- Carries the ball of a levelling rod's end on a robot's castings. Each arm has four such places, so 1,200 are needed a year.
- Datum: a machined seat on the casting, on the side away from the rod. From it a 22 mm bore runs 24 to 26 mm through the boss. Six M4 threads, 9 deep, surround it on a 37 mm circle; the boss is at least 53 mm across.
- The ball has an 18 mm bore and is 23 mm wide. Its near face must lie 28.5 mm from the datum.
- The ball must be clamped without play and come off from the rod's side.
- Load: up to 1 kN across the ball's centre, reversing as the arm moves.

The pin is pushed through the boss from behind, so the casting needs only a faced seat and a straight bore. A flange of 48 × 6 mm sits on that seat and takes six M4 screws.

From the flange's face a 21.96 mm seat runs 28.5 mm, and its step is the ball's stop. The 17.96 mm end is 22.5 mm long, half a millimetre shorter than the ball. A washer and an M10 screw in the end therefore clamp the ball itself, not the pin.

The weakest section is at the step, where the M10 hole's 8.5 mm drill ends: 1,000 N × 11.5 mm over 540 mm³ gives 21 MPa. The ball's bore sets the size, and 42CrMo4 leaves ample margin for a snagged rod. Both seats and the flange are turned in one chucking, so they run true to each other and the ball stands square.

CAD program (FreeCAD, mm):

```python
"""Rod pin."""

import math

import FreeCAD as App
import Part
from FreeCAD import Vector

FIT = 0.04
LEAD_IN = 0.5
PITCH = {3: 0.5, 4: 0.7, 5: 0.8, 6: 1, 8: 1.25, 10: 1.5, 20: 2.5}
CLEAR = {3: 3.4, 4: 4.5, 5: 5.5, 6: 6.6, 8: 9, 10: 11}
BALL_WIDE = 23
BALL_BORE = 18
PIN_D = 22
PIN_REACH = 28.5
PIN_FLANGE = 48
PIN_FLANGE_THICK = 6
PIN_CIRCLE = 37


def polar(radius, angle):
    return radius * math.cos(math.radians(angle)), radius * math.sin(math.radians(angle))


def circle_of(diameter, count, z):
    """Points on a bolt circle, which straddle the x axis."""
    first = 180 / count
    return [Vector(*polar(diameter / 2, first + 360 * k / count), z) for k in range(count)]


def chamfered(points):
    """The corners of a polygon; a third number at a corner is its chamfer."""
    out = []
    for k, (u, v, *size) in enumerate(points):
        if not size:
            out.append((u, v))
            continue
        for other in (points[k - 1], points[(k + 1) % len(points)]):
            share = size[0] / math.dist((u, v), other[:2])
            out.append((u + (other[0] - u) * share, v + (other[1] - v) * share))
    return out


def turn(points):
    """Revolves a half section of (radius, height) about the z axis."""
    corners = [Vector(r, 0, z) for r, z in chamfered(points)]
    section = Part.Face(Part.makePolygon(corners + corners[:1]))
    return section.revolve(Vector(0, 0, 0), Vector(0, 0, 1), 360)


def tapped(d, depth, top):
    """A tapped hole that goes down from top. depth is that of the thread."""
    drill = round(d - PITCH[d] + 0.02, 1)
    drilled = depth + 3 * PITCH[d]
    tip = drilled + drill / 2 / math.tan(math.radians(70))
    return turn([(0, top), (d / 2, top), (d / 2, top - depth), (drill / 2, top - depth),
                 (drill / 2, top - drilled), (0, top - tip)])


def spigot(diameter, play=FIT):
    return (diameter - play) / 2


PIN_END = PIN_REACH + BALL_WIDE - 0.5
ROD_PIN = [(0, 3 - PIN_FLANGE_THICK), (8, 3 - PIN_FLANGE_THICK), (8, -PIN_FLANGE_THICK, 1), (PIN_FLANGE / 2, -PIN_FLANGE_THICK, 1), (PIN_FLANGE / 2, 0), (spigot(PIN_D), 0), (spigot(PIN_D), PIN_REACH, LEAD_IN), (spigot(BALL_BORE), PIN_REACH),
           (spigot(BALL_BORE), PIN_END, LEAD_IN), (0, PIN_END)]
ROD_PIN_HOLES = [Part.makeCylinder(CLEAR[4] / 2, PIN_FLANGE_THICK, p) for p in circle_of(PIN_CIRCLE, 6, -PIN_FLANGE_THICK)]
ROD_PIN_THREAD = tapped(10, 18, PIN_END)

result = turn(ROD_PIN)
for hole in [*ROD_PIN_HOLES, ROD_PIN_THREAD]:
    result = result.cut(hole)

Part.show(result)
```
